This cover closes the underside of a small servo, over the motor's back and the control board. 100,000 are needed a year. Datum: centre of the underside, z up, y toward the lead; mm.

- Meets an aluminium case, 20.2 x 40.5 with 0.7 corner radii, at z 5.2. The case has free inner faces at x ±8.9 near y -3.3, and at y 19.05 near x ±4.7.
- Four 2 mm screws at (±8.1, ±18.25) pull with 150 N each. Their heads, 3.8 across and 1.66 high, must not stand below z 0.
- Motor, 17 across, at (0, -10.3): back at z 3.4, terminals down to z 1.8.
- A foam pad, 4 thick, at (0, 7.5) must be squeezed to 3 against chips at z 4.2.
- A grommet neck, 5.6 wide and 4.6 high, at the +y end must be squeezed 0.4 under a roof at z 5.7.

The cover has to locate, clamp and insulate, so I mould it in glass-filled nylon, with everything opening along z.

The foam fixes the floor: 4.2 - 3 = 1.2 mm thick, which also leaves 0.6 mm under the motor's terminals. The walls are 1.2 mm at the rim.

The screw heads sit in corner notches 1.7 mm high, just deeper than the heads. Solid columns above them carry the clamp load. Each head bears on 7.5 mm² round its 2.2 mm hole, so 150 N presses with 20 MPa. The inside steps up over the notches to keep 1 mm of wall there.

Four tabs, 2 mm wide, rise 1 mm into the case with 0.1 mm of play and tapered faces to lead them in.

The grommet's notch has its floor at z 1.5, so the neck has 4.2 mm of height for its 4.6. It is open and flared at the rim, so the mould needs no side core.

The model, in build123d:

```python
"""Bottom cover."""

import math
from build123d import *

CASE_W, CASE_L, CORNER_R = 20.2, 40.5, 0.7
WALL, DRAFT = 1.2, 0.6
CASE_Z = 5.2
INNER_X, INNER_Y = CASE_W / 2 - WALL, CASE_L / 2 - WALL
SCREW_INSET = 2
SCREW_X, SCREW_Y = CASE_W / 2 - SCREW_INSET, CASE_L / 2 - SCREW_INSET
SCREW_HOLE = 2.2
TAB_T, TAB_W, TAB_H, TAB_LEAD, CASE_PLAY = 0.9, 2, 1, 10, 0.1
END_TAB_X = 4.7
CASE_TAB_Y = -3.3
FOOT_H, FOOT_BEVEL, NOTCH = 1.7, 16, 4.3
DIMPLE_D, DIMPLE_H = 2.5, 0.1
NOTCH_WALL = 1
EDGE_R = 0.15
GROMMET_W = 5.6
GROMMET_Z = 1.5
NOTCH_FLARE = 0.5
ON_BASE = (Align.CENTER, Align.CENTER, Align.MIN)


def levels(origin_z):
    """For a piece whose origin lies at origin_z: the plane at any level of the product."""
    return lambda z: Plane.XY.offset(z - origin_z)


def drafted(plan, height, angle=DRAFT):
    """A level plan drawn up or down by height, narrowing as it goes by the mould's draft (widening, if that is negative)."""
    bodies = []
    for face in plan.faces():
        with BuildPart() as body:
            extrude(face, amount=abs(height), dir=(0, 0, math.copysign(1, height)))
            draft(body.faces().filter_by(Axis.Z, reverse=True), Plane(face.center(), z_dir=(0, 0, height)), angle)
        bodies.append(body.part)
    return bodies


def corners(reach):
    """Four rounded patches that reach this far in from the case's corners."""
    with BuildSketch() as patches:
        with GridLocations(CASE_W, CASE_L, 2, 2):
            RectangleRounded(2 * reach, 2 * reach, reach - SCREW_INSET)
    return patches.sketch


def room(reach=2 * SCREW_INSET, wall=WALL):
    """The inside of a moulded layer, between its walls and its four screw columns."""
    with BuildSketch() as inside:
        Rectangle(CASE_W - 2 * wall, CASE_L - 2 * wall)
        add(corners(reach), mode=Mode.SUBTRACT)
        fillet([v for v in inside.vertices() if min(CASE_W / 2 - abs(v.X), CASE_L / 2 - abs(v.Y)) < wall + 0.01], 0.3)
    return inside.sketch


def tabs(side_ys, ends, root=0, play=CASE_PLAY):
    """Locating tabs along both sides and at the ends; root widens them into the wall that carries them."""
    inset = play + (TAB_T - root) / 2
    with BuildSketch() as plan:
        with Locations(*[(side * (INNER_X - inset), y) for side in (-1, 1) for y in side_ys]):
            Rectangle(TAB_T + root, TAB_W)
        with Locations(*[(side * END_TAB_X, end * (INNER_Y - inset)) for side in (-1, 1) for end in ends]):
            Rectangle(TAB_W, TAB_T + root)
    return plan.sketch


def screw_places():
    return GridLocations(2 * SCREW_X, 2 * SCREW_Y, 2, 2)


def grommet_notch():
    """The bottom cover's notch for the grommet's neck, flared at its mouth."""
    half, flare_z = GROMMET_W / 2, CASE_Z - 2 * NOTCH_FLARE
    side = [(half, GROMMET_Z), (half + (flare_z - GROMMET_Z) * math.tan(math.radians(DRAFT)), flare_z), (half + NOTCH_FLARE, CASE_Z)]
    with BuildPart() as notch:
        with BuildSketch(Plane.XZ.offset(WALL / 2 - CASE_L / 2)):
            Polygon(*side, *[(-x, z) for x, z in reversed(side)], align=None)
        extrude(amount=WALL, both=True)
    return notch.part


at = levels(0)
with BuildPart() as cover:
    with BuildSketch(at(CASE_Z)):
        RectangleRounded(CASE_W, CASE_L, CORNER_R)
    extrude(amount=FOOT_H - CASE_Z, taper=DRAFT)
    extrude(cover.faces().sort_by(Axis.Z)[0], amount=FOOT_H, taper=FOOT_BEVEL)
    fillet(cover.edges().group_by(Axis.Z)[0], EDGE_R)
    Cylinder(DIMPLE_D / 2, DIMPLE_H, align=ON_BASE, mode=Mode.SUBTRACT)
    # Corner notches for the screw heads
    add(drafted(corners(NOTCH), FOOT_H), mode=Mode.SUBTRACT)
    # Inside, stepped over the notches
    step_z = FOOT_H + NOTCH_WALL
    add(drafted(at(CASE_Z) * room(), step_z - CASE_Z), mode=Mode.SUBTRACT)
    add(drafted(at(step_z) * room(NOTCH + NOTCH_WALL, WALL + 0.1), WALL - step_z), mode=Mode.SUBTRACT)
    # Tabs into the middle case
    add(drafted(at(CASE_Z) * tabs([CASE_TAB_Y], [1], root=0.4), WALL - CASE_Z, -DRAFT))
    add(drafted(at(CASE_Z) * tabs([CASE_TAB_Y], [1]), TAB_H, TAB_LEAD))
    add(grommet_notch(), mode=Mode.SUBTRACT)
    with Locations((0, 0, FOOT_H)), screw_places():
        Cylinder(SCREW_HOLE / 2, CASE_Z - FOOT_H, align=ON_BASE, mode=Mode.SUBTRACT)

result = cover.part
```
